This flange carries a robot's turret on its waist reducer. Heights are from the reducer carrier's face. The carrier has a 42 mm bore and, on an 82 mm circle, M10 threads at 90°, 270° and 41° either side of each, and 10 mm dowels at 0 and 180°, 15 mm proud. Its bearing's inner ring, of 100 mm bore, must be held down. A 110 mm lip seal runs from 4 to 12 mm up, where the fixed case ends. Across that end, at 15°, the case has a 3 mm wide notch; at the waist's zero a key must lie in it and in a notch of the flange. The turret sits at 29 mm, with a 50 mm bore and, on a 132 mm circle, M8 screws at 19 and 34° either side of 90 and 270° and an 8 mm dowel at 0°. A stop finger, 20 mm wide with its buffer, stands at 82.5° between radii of 111 and 131 mm, 14 to 28 mm up. It must be met after 166° either way, at up to 28 kN. Peak torque: 1,029 N m. Build rate: 60 a year.

One piece has to be seal track, clamp ring, turret seat and stop lug. I turn it from 42CrMo4, mill the lug and holes, then harden and grind it, because the lip would wear a groove in soft steel.

The 110 mm neck presses on the bearing's inner ring and carries the seal. Above it is a disc of 170 mm by 15 mm, 2 mm clear of the case. The M10 heads sink 12 mm into it, so the turret sits flat. Short spigots centre both neighbours. The 10 mm dowels lie in slots with 1 mm of radial freedom: they carry torque without fighting the spigot.

The lug points away from the finger at zero, at 262.5°. Its flanks are angled to meet the finger squarely at each end. It is 34 mm wide at the root: 28 kN × 38 mm / 2,860 mm³ = 370 MPa, which the hardened steel bears while the finger bends.

The model, in build123d:

```python
"""Waist flange. The carrier's face lies at z = 48, and z points up to the turret."""

from types import SimpleNamespace as Sizes
from build123d import *

WAIST_RANGE, SHOULDER_RANGE, ELBOW_RANGE = 165, (-70, 130), (-80, 83)  # each way; forward from upright; down from square
CLEARANCE = {3: 3.4, 4: 4.5, 5: 5.5, 6: 6.6, 8: 9, 10: 11, 12: 13.5, 16: 17.5, 20: 22}
COUNTERBORE = {3: 6, 4: 7.5, 5: 9.5, 6: 11, 8: 14, 10: 17}
PILOT_PLAY = 0.04
PRESS, SLIP = 0.02, 0.03  # reamers under and over a dowel's size
LEAD_IN = 0.5
MARK, MARK_DEPTH, MARK_LONG = 3, 2, 5  # at an axis's zero, a 3 mm key lies in the notches of both its links
SERVO_130 = Sizes(side=130, corner=165, flange=13, pilot=(110, 6), circle=145, bolt=8, shaft=22, shoulder=8, tip=45, key=0, stator=78, brake=36, encoder=44, sockets=(58, 15), plugs=(23, 17))
SERVO_80 = Sizes(side=80, corner=104, flange=8, pilot=(70, 3), circle=90, bolt=5, shaft=19, shoulder=5, tip=40, key=0, stator=80, brake=36, encoder=30, sockets=(40, 12), plugs=(17, 12))
BEARING_AT = 32
CASE_LIP = 4
FLANGE_PILOT = 3
FLANGE_SPIGOT = 42
FLANGE_REACH = 4
LARGE = Sizes(d=170, circle=156, bolt=6, bolt_length=65, bearing=(100, 140, 16), seal=(110, 130, 8), bore=128, floor=26, servo=SERVO_130, servo_bolt=25,
              crank=(35, 55, 10), input_seal=(35, 47, 7), out_circle=82, out_angles=(49, 90, 131, 229, 270, 311), outlet=135, o_rings=(132, 142), mark=15,
              beam=90, sweep=[90 - angle for angle in reversed(SHOULDER_RANGE)], stop_pin=10, stop_circle=154, stop_pins=(200, 280), crush=(20, 30), out_pin=(10, 15), dowel=(8, 70), dowel_angle=255)
SMALL = Sizes(d=146, circle=134, bolt=5, bolt_length=60, bearing=(90, 115, 13), seal=(100, 120, 8), bore=106, floor=22, servo=SERVO_80, servo_bolt=16,
              crank=(30, 47, 9), input_seal=(30, 42, 7), out_circle=74, out_angles=(30, 90, 150, 210, 270, 330), outlet=225, o_rings=(110, 118), mark=-15,
              beam=-90, sweep=[angle - 90 for angle in ELBOW_RANGE], stop_pin=6, stop_circle=134, stop_pins=(45, 135), crush=(14, 20), out_pin=(8, 10), dowel=(6, 60), dowel_angle=75)
for joint in (LARGE, SMALL):
    joint.bearing_top = BEARING_AT + joint.bearing[2]
    joint.case_top = joint.bearing_top + CASE_LIP + joint.seal[2]
    joint.link = joint.case_top + 2
    joint.top = joint.link + FLANGE_PILOT
    joint.cam = joint.crank[0] + 20
    joint.seal_at = -joint.crank[2] - 1
WAIST_DOWEL = 30
DOWEL_FLOAT = 1
DOWEL_VENT = 9
STOP_MARGIN = 1
BUMPER_ANGLE = 82.5
BUFFER_LONG = 20
WAIST_LUG = (110, 129)
WAIST_DISC_D = 170
WAIST_DISC = 15
WAIST_SPIGOT = 50
TURRET_CIRCLE = 132
TURRET_ANGLES = [side + step for side in (90, 270) for step in (-34, -19, 19, 34)]
SHOULDER_HUB = 136
ELBOW_HUB = 122
LARGE.hub, SMALL.hub = SHOULDER_HUB, ELBOW_HUB
DOWN = (Align.CENTER, Align.CENTER, Align.MAX)
FLIP = Rot(180, 0, 0)


def spaced(count, first=0):
    return [first + 360 * k / count for k in range(count)]


def ring(circle, angles, z=0, turn=Location()):
    """Places on a bolt circle. The z axis of every place points out of the metal."""
    return [Rot(0, 0, a) * Pos(circle / 2, 0, z) * turn for a in angles]


def lifted(places, by):
    return [place * Pos(0, 0, by) for place in places]


def holes(places, d, depth):
    with Locations(*places):
        Cylinder(d / 2, depth, align=DOWN, mode=Mode.SUBTRACT)


def reamed(places, d, depth):
    """Blind dowel holes, with the drill a millimetre deeper."""
    holes(places, d, depth)
    holes(places, round(d) - 0.2, depth + 1)


def sunk(seats, m, grip, sink, d=None):
    """Counterbored screw holes, placed by the faces that the heads bear on."""
    holes(seats, CLEARANCE[m], grip)
    holes(lifted(seats, sink), d or COUNTERBORE[m], sink)


def outline(points):
    """The (radius, z) corners of a profile given as (diameter, z) or (diameter, z, chamfer)."""
    flat, out = [Vector(p[0] / 2, p[1]) for p in points], []
    for k, (point, here) in enumerate(zip(points, flat)):
        beside = (flat[k - 1], flat[(k + 1) % len(flat)])
        out += [here + (other - here).normalized() * point[2] for other in beside] if len(point) > 2 else [here]
    return [(round(p.X, 4), round(p.Y, 4)) for p in out]


def polygon(points):
    with BuildLine() as line:
        Polyline(*points, close=True)
    face = Face(line.wire())
    return face if face.normal_at().Z > 0 else -face


def turn(points, mode=Mode.ADD):
    revolve(Plane.XZ * polygon(outline(points)), Axis.Z, mode=mode)


def zero_mark(mark):
    with BuildSketch(Plane(mark.place)) as slot:
        SlotCenterPoint((mark.long / 2, 0), (0, 0), MARK)
    extrude(slot.sketch, amount=-mark.deep, mode=Mode.SUBTRACT)


def rim_mark(face, d, angle, deep=MARK_LONG):
    """A notch in a rim, from the face beside it."""
    return Sizes(place=face * Rot(0, 0, angle) * Pos(d / 2 - MARK_DEPTH + MARK / 2, 0), long=MARK, deep=deep)


WAIST_TOP = LARGE.link + WAIST_DISC
TURRET_SCREWS = ring(TURRET_CIRCLE, TURRET_ANGLES)
TURRET_DOWEL = ring(TURRET_CIRCLE, [0])


def output_screws(joint, z):
    return ring(joint.out_circle, joint.out_angles, z)


def output_dowels(joint, z):
    """Two seats. At waist and shoulder both take a round dowel, which keys the joint; at the elbow one takes a diamond pin."""
    return ring(joint.out_circle, spaced(2), z)


def slot_end(dowel_long):
    return LARGE.bearing_top - LARGE.out_pin[1] + dowel_long + DOWEL_FLOAT / 2


def dowel_slots(dowel_long, frame=Location()):
    """The spigot centres a large output, so its dowels lie in short radial slots and bear only across them."""
    with BuildSketch() as slots:
        with PolarLocations(LARGE.out_circle / 2, 2):
            SlotCenterToCenter(DOWEL_FLOAT, LARGE.out_pin[0] + SLIP)
    extrude(frame * Pos(0, 0, LARGE.bearing_top) * slots.sketch, amount=slot_end(dowel_long) - LARGE.bearing_top, mode=Mode.SUBTRACT)


WAIST_MARK = rim_mark(Pos(0, 0, LARGE.link) * FLIP, WAIST_DISC_D, -LARGE.mark)


def flange_profile(joint, head):
    """An output flange: it clamps the bearing's inner ring, and the lip seal runs on it. Sealant goes on its spigot and its screws; its faces stay dry, to grip."""
    spigot, z = FLANGE_SPIGOT - PILOT_PLAY, joint.bearing_top
    return [(0, z - FLANGE_REACH), (spigot, z - FLANGE_REACH, LEAD_IN), (spigot, z), (joint.seal[0], z, 1), *head]


WAIST_FLANGE = flange_profile(LARGE, [(LARGE.seal[0], LARGE.link), (WAIST_DISC_D, LARGE.link), (WAIST_DISC_D, WAIST_TOP), (WAIST_SPIGOT - PILOT_PLAY, WAIST_TOP),
                                      (WAIST_SPIGOT - PILOT_PLAY, WAIST_TOP + 3, LEAD_IN), (0, WAIST_TOP + 3)])
WAIST_SINK = 12

root, tip = (Vector(reach, -BUFFER_LONG / 2).rotate(Axis.Z, 180 - WAIST_RANGE - STOP_MARGIN) for reach in WAIST_LUG)
half = [(0, root.Y), (root.X, root.Y), (tip.X, tip.Y)]
with BuildPart() as flange:
    turn(WAIST_FLANGE)
    with BuildSketch(Plane(Rot(0, 0, BUMPER_ANGLE + 180) * Pos(0, 0, LARGE.link))) as disc:  # each flank of the lug meets the stop's finger squarely
        Circle(WAIST_DISC_D / 2)
        add(polygon(half + [(x, -y) for x, y in reversed(half)]))
        fillet([v for v in disc.vertices() if abs(abs(v.Y) - root.Y) < 0.01 and v.X < WAIST_DISC_D / 2], 8)
    extrude(amount=WAIST_DISC)
    sunk(output_screws(LARGE, WAIST_TOP - WAIST_SINK), 10, WAIST_TOP, WAIST_SINK)
    holes(output_dowels(LARGE, WAIST_TOP), DOWEL_VENT, WAIST_TOP)
    dowel_slots(WAIST_DOWEL)
    holes(lifted(TURRET_SCREWS, WAIST_TOP), 8, WAIST_DISC)
    reamed(lifted(TURRET_DOWEL, WAIST_TOP), 8 - PRESS, 10)
    zero_mark(WAIST_MARK)

result = flange.part
```
